Both lifting arms of a small remote-control loader turn with this gear. Datum: the arms' pivot axis at the machine's middle; y left, in mm.
- Pinion: module 1, 10 teeth, 20°, shifted +0.35; teeth from y 9.4 to 15; axis 27 away, 51° below forward.
- Travel: 72°, from -4° to 68°, upward positive; at 0° each key has a corner pointing straight forward.
- Arms: a hexagonal key on each, 12 across flats, from y ±5.6 to a shoulder at ±14.6. They must not rock.
- Cradle under the hub: radius 9.3, two cheeks with a gap from y -7 to 5.4. In the gap, a stop face 1.5 ahead of the axis, 9.2 to 16 below it, ends the lift.
- Two servo leads come in through an 8.5 bore in the right key and must leave between the keys.
- Rear cover: 14 behind the axis.
- Counterweight, lift motor and its seat: beside the sector, on its right, up to y 8.9.
- Torque: 0.73 N m at stall, greased.
- 60 a year.

Centres of 27 mm with a 10-tooth pinion call for 44 teeth, shifted by -0.35. A full gear would be 22.65 mm in radius and strike the rear cover, so this is a sector. The travel uses 72 / 8.2 = 8.8 teeth; with about one more at each end it needs 11. As drawn, 1.5 are to spare with the arms down and 0.7 with them up, where the last two teeth still mesh.

At stall a tooth carries 0.73 / 0.022 = 33 N. Over a 5 mm face, with a form factor of 0.35, that is about 19 MPa, which PLA bears when the teeth are printed flat.

The hub is 18 mm across and 28.8 mm long. Its hexagonal bore has only 0.1 mm of play on the keys, and a 9 mm window at mid-length lets the leads out. A rib 11.2 mm wide swings in the cradle's gap and meets the stop.

The gear is printed sector down. The window therefore has a gabled top, and the rib a sloped underside.

The part in CadQuery (millimetres):

```python
"""Arm gear. A sector on a hollow hub that keys the arms together; the sector hangs toward -y, its outer face on z = 0.

That face lies at the machine's y 14.4, and z runs to the machine's right; with the arms at 0°, x points forward and 15° up.
STOP_X and LIFT's first figure are measured forward from the rear axle, LIFT's second up from the floor.
"""

from math import acos, asin, atan2, cos, degrees, dist, hypot, pi, radians, sin, tan
import cadquery as cq

END_PLAY = 0.4  # along a shaft
PUSH = 0.2  # across a push fit
SNUG = 0.1  # across the lift's keys, which must not rock
LEAD_IN = 0.4
LIFT = (-8.5, 59)
LIFT_UP = 68
RESTRAINT_W = 21
MODULE, PINION_TEETH, GEAR_TEETH, SHIFT, BACKLASH = 1, 10, 44, 0.35, 0.2
PINION_DROP, SECTOR_TEETH, SECTOR_LEAD = 21, 11, 3.5  # the mesh lies so many teeth past the sector's middle
GEAR_W, HUB_D, HUB_Y, HUB_WINDOW, WINDOW_ANGLE = 5, 18, 14.4, (9, 9), 45
PIVOT_HEX = 12
GEAR_CLOCK = 15
LIFT_MOTOR_Y = 8.9
STOP_RIB, STOP_X = (3, 13.2), -7  # thick at its end, and its reach below the pivot; the face that it meets
SADDLE = 3.5


def polar(r, angle, about=(0, 0)):
    return about[0] + r * cos(radians(angle)), about[1] + r * sin(radians(angle))


def bearing(start, end):
    return degrees(atan2(end[1] - start[1], end[0] - start[0]))


def turned(point, angle, about=(0, 0)):
    """A point of a frame that stands at `about`, turned by `angle`."""
    return polar(hypot(*point), bearing((0, 0), point) + angle, about)


def tangent(centre, r, point, way):
    """Where a line from the point touches the circle; way 1 lies counter-clockwise of the point."""
    return polar(r, bearing(centre, point) + way * degrees(acos(r / dist(centre, point))), centre)


def row(count, pitch):
    return [(k - (count - 1) / 2) * pitch for k in range(count)]


GEAR_CENTRES = MODULE * (PINION_TEETH + GEAR_TEETH) / 2
MESH_ANGLE = -degrees(asin(PINION_DROP / GEAR_CENTRES))
GEAR_ANGLE = MESH_ANGLE - SECTOR_LEAD * 360 / GEAR_TEETH  # of the sector's middle
SEAT_Y, SEAT_L = (LIFT_MOTOR_Y - RESTRAINT_W / 2) / 2, LIFT_MOTOR_Y + RESTRAINT_W / 2


def gear_teeth(teeth, shift, angles):
    """Involute teeth, 20 degrees, at those angles, and the radius of their root circle, which is not drawn."""
    pressure, pitch = radians(20), MODULE * teeth / 2
    base, tip, root = pitch * cos(pressure), pitch + MODULE * (1 + shift), pitch - MODULE * (1.25 - shift)
    involute = lambda angle: tan(angle) - angle
    thickness = MODULE * (pi / 2 + 2 * shift * tan(pressure)) - BACKLASH / 2
    half = lambda r: degrees(thickness / (2 * pitch) + involute(pressure) - involute(acos(min(base / r, 1))))
    low = max(base, root)
    radii = [low + (tip - low) * share for share in (0, 0.2, 0.55, 1)]
    flanks = [[polar(r, way * half(r)) for r in radii] for way in (-1, 1)]
    tooth = (
        cq.Workplane("XY")
        .moveTo(*flanks[0][0])
        .spline(flanks[0][1:], includeCurrent=True)
        .threePointArc(polar(tip, 0), flanks[1][-1])
        .spline(flanks[1][-2::-1], includeCurrent=True)
        .lineTo(*polar(root - 0.5, half(low)))
        .lineTo(*polar(root - 0.5, -half(low)))
        .close()
        .extrude(GEAR_W)
    )
    return [tooth.rotate((0, 0, 0), (0, 0, 1), angle) for angle in angles], root


step = 360 / GEAR_TEETH
angles = [GEAR_ANGLE - GEAR_CLOCK + angle for angle in row(SECTOR_TEETH, step)]
teeth, root = gear_teeth(GEAR_TEETH, -SHIFT, angles)
first, last = angles[0] - step / 2, angles[-1] + step / 2
face, (thick, reach) = STOP_X - LIFT[0], STOP_RIB
rib_w = SEAT_L - 2 * (SADDLE + END_PLAY + PUSH)
rib_z = HUB_Y - SEAT_Y - rib_w / 2
rib = [turned(corner, -GEAR_CLOCK - LIFT_UP) for corner in ((face - thick, -reach), (face, -reach), (face, 0))]

gear = (
    cq.Workplane("XY")
    .moveTo(*polar(root, first))
    .threePointArc(polar(root, (first + last) / 2), polar(root, last))
    .lineTo(*polar(HUB_D / 2 - 1, last + 50))
    .lineTo(*polar(HUB_D / 2 - 1, first - 50))
    .close()
    .extrude(GEAR_W)
)
for tooth in teeth:
    gear = gear.union(tooth)
hub = cq.Workplane("XY").circle(HUB_D / 2).extrude(2 * HUB_Y).rotate((0, 0, 0), (0, 0, 1), 120)
gear = gear.union(hub)

# this rib meets the cradle's stop face at full lift; sloped underneath to print
slope = cq.Solid.makeCone(HUB_D / 2 - PUSH, HUB_D / 2 - PUSH + rib_w, rib_w, cq.Vector(0, 0, rib_z))
stop = (
    cq.Workplane("XY", origin=(0, 0, rib_z))
    .polyline([tangent((0, 0), HUB_D / 2, rib[0], -1), *rib])
    .close()
    .extrude(rib_w)
    .intersect(cq.Workplane(obj=slope))
)
gear = gear.union(stop)

pivot = (
    cq.Workplane("XY")
    .polygon(6, (PIVOT_HEX + SNUG) / cos(radians(30)))
    .extrude(2 * HUB_Y)
    .rotate((0, 0, 0), (0, 0, 1), -GEAR_CLOCK)
)
gear = gear.cut(pivot)
rims = [edge for end in gear.faces("<Z or >Z").vals() for wire in end.innerWires() for edge in wire.Edges()]
gear = gear.newObject(rims).chamfer(LEAD_IN)

# the servo leads leave here; gabled to print upright
window_angle = WINDOW_ANGLE - GEAR_CLOCK
wide, high = HUB_WINDOW[0] / 2, HUB_WINDOW[1] / 2
window = (
    cq.Workplane(cq.Plane((0, 0, HUB_Y), (*polar(1, window_angle + 90), 0), (*polar(1, window_angle), 0)))
    .polyline([(-wide, -high), (wide, -high), (wide, high - 2), (0, high + wide - 2), (-wide, high - 2)])
    .close()
    .extrude(HUB_D)
)
gear = gear.cut(window)
spread = degrees(asin(wide / (HUB_D / 2)))
right, left = [
    cq.selectors.NearestToPointSelector((*polar(HUB_D / 2, window_angle + way * spread), HUB_Y - 1)) for way in (-1, 1)
]
gear = gear.edges("|Z").edges(right + left).chamfer(0.6)

result = gear
```
